The front of a prosthetic knee's frame is open at the top, with a circuit board below. Close it against rain and sweat, and leave access for charging.

Datum is the knee axis; distances are ahead of it, heights above it.
- Frame rim: flat at height 15, outline reaching 45.7 ahead and 33.2 to each side. Its inside reaches about 44.6 ahead and 31.7 to each side. The frame's cheeks rise from 16.9 ahead.
- Knee head: sweeps a 30 mm radius about the axis over the middle 34 mm of width. Nearer than 19.7 ahead it is 48 mm wide, and a 5 mm fillet joins the two widths.
- Board tray: two ears, tops at height 6, centred 24.3 ahead and 21.5 to each side. M2.5 × 16 screws pass there into the frame and must hold tray and cover. Its bulkhead rises to 16.9, about 30 ahead; water must fall behind it.
- Charging: a 3.5 mm jack plug's handle enters 36 ahead. A flap's two 2.2 mm studs sit 28.8 ahead, 13.5 to each side.

Loads are only fingers and the plug. 5,000 yearly.

It is a shallow lid with several openings and posts, so it is injection moulded in PC-ABS, which is tough enough for knocks. The mould parts at the rim face, and walls and posts have draft.

The roof is 2 mm thick, with its top at height 19. A lip reaches 2.5 mm down inside the frame. A plain rim outside the lip would be up to 3.7 mm thick, nearly twice the roof, and would show sink marks. So the rim face has a groove just outside the lip, which leaves at most about 2.6 mm. It is 1 mm wide and about 0.8 mm deep in front, 2 mm wide and 1.5 mm deep at the sides. In front the rounded edge is close, and a groove 1.5 mm deep would leave only 0.5 mm of wall; this one leaves 0.8 mm. It ends just inside the frame's wall, so the rim keeps its seat. Two hollow posts run down to the tray's ears, so the same two screws clamp cover and tray, and their heads sink below the surface.

A notch at the rear clears the knee head. Along its edge a thin drip edge hangs 1.4 mm below the roof, about 26 to 27 mm ahead of the axis. Water lets go there, behind the bulkhead. The drip edge clears the sweeping head by 0.3 mm.

A 10 mm hole admits the plug's handle, and two 2.2 mm holes take the flap's studs.

The part in build123d (millimetres):

```python
"""Top cover."""

import math
from bisect import bisect
from itertools import accumulate
from build123d import *

def sin(degrees):
    return math.sin(math.radians(degrees))


def cos(degrees):
    return math.cos(math.radians(degrees))


def tan(degrees):
    return math.tan(math.radians(degrees))


SIDES = (-1, 1)
DRAFT = 0.6
RIM_Z = 15
COVER_SCREW_X, COVER_SCREW_Y, COVER_SEAT, COVER_BOSS_R, COVER_HOLE, COVER_COUNTERBORE = -24.3, 21.5, 16.3, 3.6, 2.9, 4.9
EAR_TOP = 6
COVER = [(RIM_Z, -45.7, 46, -33.2, 33.2, 3, 3, 0), (17, -44.8, 45, -32.6, 32.6, 3, 3, 0), (18.4, -43.4, 44, -31.3, 31.3, 3, 3, 0), (19, -41.2, 42, -29, 29, 3, 3, 0)]  # heights and reaches from the knee axis; ahead is -x
COVER_WALL, COVER_LIP = 2, 2.5
GROOVE_RAMP = [(-45, RIM_Z + 0.6), (-35, RIM_Z + 2.4), (-45, RIM_Z + 2.4)]  # the rim's groove is shallower in front, where the rounded edge is close
DRIP_EDGE, DRIP_HALF = [(-26, 17.2), (-26, 15.6), (-27.2, 15.6), (-27.3, 17.2)], 19.5  # under the notch: water drops off behind the tray
NOTCH_SIDE = [(-26.2, 17.7, 1.5), (-20.5, 17.7, 3.8), (-20.5, 25, 1), (-17, 25, 1), (-17, 40), (60, 40)]
COVER_NOTCH = [*((x, -y, *r) for x, y, *r in reversed(NOTCH_SIDE)), *NOTCH_SIDE]
PORT_X, PORT_D = -36, 10  # takes the handle of a 3.5 mm jack plug
ANCHOR_D = 2.2
ANCHORS = [(-28.8, side * 13.5) for side in SIDES]
LOW = (Align.CENTER, Align.CENTER, Align.MIN)


def path(corners, closed=True):
    """The lines and arcs through a list of corners."""
    edges, ends = [], []
    for before, corner, after in zip(corners[-1:] + corners, corners, corners[1:] + corners[:1]):
        p, size = Vector(*corner[:2]), corner[2] if len(corner) > 2 else 0
        if not size:
            ends.append((p, p, None))
            continue
        a, b = (Vector(*before[:2]) - p).normalized(), (Vector(*after[:2]) - p).normalized()
        half = a.get_angle(b) / 2
        first, last = (p + way * (size / tan(half) if size > 0 else -size) for way in (a, b))
        ends.append((first, last, Edge.make_three_point_arc(first, p + (a + b).normalized() * (size / sin(half) - size), last) if size > 0 else Edge.make_line(first, last)))
    for k in range(1, len(corners) + closed):
        corner, start, (end, _, turn) = corners[k % len(corners)], ends[k - 1][1], ends[k % len(corners)]
        chord = end - start
        if len(corner) > 3:
            sag = math.copysign(abs(corner[3]) - math.sqrt(max(corner[3] ** 2 - chord.length**2 / 4, 0)), corner[3])
            edges.append(Edge.make_three_point_arc(start, (start + end) / 2 + Vector(-chord.Y, chord.X).normalized() * sag, end))
        elif chord.length > 1e-6:
            edges.append(Edge.make_line(start, end))
        edges += [turn] if turn else []
    return edges


def outline(corners):
    face = Face(Wire(path(corners)))
    return face if face.normal_at().Z > 0 else -face


def section(corners):
    return Plane.XZ * outline(corners)


def across(corners, y0, y1):
    """A side outline as a solid from y0 to y1."""
    return Solid.extrude(Plane.XZ.offset(-y0) * outline(corners), (0, y1 - y0, 0))


def ring(row, count):
    """Points at even steps round one row, as (first axis, across, station)."""
    station, a0, a1, b0, b1, n0, n1, mid = row
    fine = []
    for k in range(721):
        c, s = cos(k / 2), sin(k / 2)
        n, reach = (n1, a1 - mid) if c > 0 else (n0, mid - a0)
        r = (abs(c) ** n + abs(s) ** n) ** (-1 / n)
        fine.append(complex(mid + reach * r * c, (b0 + b1) / 2 + (b1 - b0) / 2 * r * s))
    run = [0, *accumulate(abs(b - a) for a, b in zip(fine, fine[1:]))]
    spots = [(bisect(run, s := run[-1] * k / count) - 1, s) for k in range(count)]
    points = [fine[i] + (fine[i + 1] - fine[i]) * (s - run[i]) / (run[i + 1] - run[i]) for i, s in spots]
    return [Vector(p.real, p.imag, station) for p in points]


def even(rows, count):
    """Rows at even steps, on curves that pass through the given ones and never overshoot them."""
    steps = [math.hypot(b[0] - a[0], max(abs(v - u) for u, v in zip(a[1:5], b[1:5]))) ** 0.6 for a, b in zip(rows, rows[1:])]
    rates = [[(v - u) / h for u, v in zip(a, b)] for a, b, h in zip(rows, rows[1:], steps)]
    slopes = [rates[0], *([2 * p * q / (p + q) if p * q > 0 else 0 for p, q in zip(a, b)] for a, b in zip(rates, rates[1:])), rates[-1]]
    out = []
    for i in range(count):
        s, k = i * sum(steps) / (count - 1), 0
        while k < len(steps) - 1 and s > steps[k]:
            s, k = s - steps[k], k + 1
        t, h = s / steps[k], steps[k]
        out.append([(1 + 2 * t) * (1 - t) ** 2 * a + t * (1 - t) ** 2 * h * p + t * t * (3 - 2 * t) * b + t * t * (t - 1) * h * q
                    for a, b, p, q in zip(rows[k], rows[k + 1], slopes[k], slopes[k + 1])])
    return out


def lofted(rings):
    return Solid.make_loft([Wire([Edge.make_spline(points, periodic=True, parameters=list(range(len(points) + 1)))]) for points in rings])


def skin(rows, stations=24, count=40):
    return lofted([ring(row, count) for row in even(rows, stations)])


def turned(corners):
    with BuildPart() as piece:
        revolve(section(corners), Axis.Z)
    return piece.part


def cover_band(front, half, z0, z1):
    """A drafted prism that follows the inside of the frame's rim."""
    return lofted([ring((z, front + less, -front - less, less - half, half - less, 3, 3, 0), 40) for z, less in ((z0, 0), (z1, abs(z1 - z0) * tan(2 * DRAFT)))])


def cover_room():
    return cover_band(-42, 28, RIM_Z - COVER_LIP, COVER[-1][0] - COVER_WALL)


COVER_SCREWS = [(COVER_SCREW_X, side * COVER_SCREW_Y) for side in SIDES]

with BuildPart() as cover:
    add(skin(COVER, 8))
    add(cover_band(-44.5, 31.5, RIM_Z - 0.5, RIM_Z + 1.5) - across(GROOVE_RAMP, -35, 35), mode=Mode.SUBTRACT)  # the lip fills all but a groove, which spares the rim sink marks
    add(cover_band(-43.5, 29.5, RIM_Z + 1.8, RIM_Z - COVER_LIP))
    add(cover_band(-42.3, 28.3, RIM_Z - 2 * COVER_LIP, RIM_Z), mode=Mode.SUBTRACT)
    add(cover_room(), mode=Mode.SUBTRACT)
    add(across(DRIP_EDGE, -DRIP_HALF, DRIP_HALF))
    with Locations(*COVER_SCREWS):
        add(turned([(0, EAR_TOP), (COVER_BOSS_R - 0.3, EAR_TOP), (COVER_BOSS_R, COVER[-1][0] - 1), (0, COVER[-1][0] - 1)]))
        add(turned([(0, EAR_TOP), (COVER_HOLE / 2 + 0.1, EAR_TOP), (COVER_HOLE / 2, RIM_Z), (COVER_HOLE / 2, COVER_SEAT), (COVER_COUNTERBORE / 2, COVER_SEAT),
                    (COVER_COUNTERBORE / 2 + 0.05, COVER[-1][0]), (0, COVER[-1][0])]), mode=Mode.SUBTRACT)
    with BuildSketch(Plane.XY.offset(RIM_Z)) as notch:
        add(outline(COVER_NOTCH[::-1]))
    extrude(notch.sketch, 6, taper=-2 * DRAFT, mode=Mode.SUBTRACT)
    extrude(notch.sketch, -6, mode=Mode.SUBTRACT)
    with Locations((PORT_X, 0, RIM_Z)):
        Cylinder(PORT_D / 2, 10, align=LOW, mode=Mode.SUBTRACT)
    with Locations(*ANCHORS):
        Hole(ANCHOR_D / 2)

result = cover.part
```
